Two bare chips in an optical module, giving off 0.6 W and 0.5 W, must pass their heat to the metal case across a nominal gap of 0.38 mm. Each chip measures 2.4 mm along the module and 3.6 mm across it, with centres 2.3 mm either side of the middle; the case offers a flat seat 3 mm long and 9 mm wide, centred 0.8 mm nearer the tail than the chips. The case reaches 70 °C, the chips must not be pressed hard, and 200,000 modules a year each take one.

Chip heights and castings vary, so the gap needs something soft that fills it every time. I use ceramic-filled silicone sheet at 6 W/(m K), which also insulates.

A thickness of 0.5 mm is squeezed by 0.12 mm, or 24%. That keeps contact when the gap grows a little, without loading the chips much.

The pad covers the whole 3 x 9 mm seat and so serves both chips in one piece. Because the seat is offset, only 1.9 of each chip's 2.4 mm lies under it. The driver's path is then 0.38 mm over 6.8 mm², about 9.3 K/W, which makes roughly 6 K at 0.6 W, plus the contact faces.

It is cut flat with a steel-rule die. Corners of 0.5 mm radius suit the bent rule, and the sheet's own tack holds the pad during assembly.

The part in OpenSCAD (millimetres):

```openscad
// Thermal pad.

$fn = 96;

pad = [3, 9, 0.5, 0.5]; // length, width, thickness, radius

module make_cut_sheet(length, width, thickness, radius) {
    linear_extrude(height = thickness)
        offset(r = radius)
            square([length - 2 * radius, width - 2 * radius], center = true);
}

make_cut_sheet(pad[0], pad[1], pad[2], pad[3]);
```
